The upper right edge of our wire feeder's case is open between the front wall's top flange, which ends at y = 125 mm, and the rear wall's flanges, which begin at y = 538. Please design the member that joins the two and holds two removable sheets. Here x is measured from the case's middle, y from its front and z from the shelf.

The top sheet lies on z = 399 and has M4 screws at x = 105, y = 155, 331 and 507. Its lip hangs down to z = 388. Below the lip the side cover lies on x = 120, with M4 screws at z = 377, y = 175, 350 and 525. Both sheets come off for service, with a screwdriver.

The handle's pull takes another way, so this member bears only the sheets and their handling. The walls are welded steel, and the shops are dusty. We build 400 feeders a year, with one of these in each.

Two faces at right angles, each with three screws, call for a plain angle. I cut it from 1.5 mm DC01 by laser, fold it once, weld it between front and rear wall, and powder-coat it with the chassis. It is 413 mm long and fills the gap from y = 125 to 538. Its outer faces lie at z = 399 and x = 120, level with the walls' flanges, so both sheets lie flat.

The upright leg is 32 mm deep. The cover's screws must sit below the top's lip, at z = 377, and a 22 mm leg would end exactly on their centres. With 32 mm the edge lies 10 mm below these. The level leg is 24 mm wide, which leaves 9 mm from the centres of the top's screws to its free edge.

All six holes are 5.4 mm, for M4 clinch nuts. The sheet itself would give 1.5 / 0.7, about two turns of thread, too few for screws that are undone at each service.

The part in CadQuery (millimetres):

```python
"""Right rail."""

import cadquery as cq

CLINCH = {3: (4.2, 6.3, 1.5), 4: (5.4, 7.9, 2.0), 5: (6.4, 8.7, 2.0)}  # hole, body across, body high
CASE_W, CASE_L, CASE_H = 240, 560, 400
T, SKIN = 1.5, 1.0  # black chassis, red covers
RETURN = 22  # flanges of the chassis
HALF = CASE_W / 2
DECK_Z = CASE_H - SKIN
RAIL_Y = (125, CASE_L - RETURN)
RIGHT_RAIL_H = 32
TOP_SCREWS = [(x, y) for x in (-89, 105) for y in (155, 331, 507)]
COVER_SCREWS = [(12, 150), *[(y, 32) for y in (60, 285, 510)], (549, 210), *[(y, 377) for y in (175, 350, 525)]]


def rail(edge, side, deep):
    """An angle under the top, with its outer face at x = edge."""
    start = edge - side * 2 * T
    end = edge - side * (RETURN + 2)
    return (
        cq.Workplane("XZ", origin=(0, RAIL_Y[0], 0))
        .moveTo(end, DECK_Z)
        .lineTo(start, DECK_Z)
        .tangentArcPoint((edge, DECK_Z - 2 * T), relative=False)
        .lineTo(edge, DECK_Z - deep)
        .lineTo(edge - side * T, DECK_Z - deep)
        .lineTo(edge - side * T, DECK_Z - 2 * T)
        .tangentArcPoint((start, DECK_Z - T), relative=False)
        .lineTo(end, DECK_Z - T)
        .close()
        .extrude(RAIL_Y[0] - RAIL_Y[1])
        .copyWorkplane(cq.Workplane("XY", origin=(0, 0, DECK_Z)))
        .pushPoints([(x, y) for x, y in TOP_SCREWS if x * side > 0])
        .hole(CLINCH[4][0], T)
    )


right = (
    rail(HALF, 1, RIGHT_RAIL_H)
    .copyWorkplane(cq.Workplane("YZ", origin=(HALF, 0, 0)))
    .pushPoints(COVER_SCREWS[5:])
    .hole(CLINCH[4][0], T)
)

result = right
```
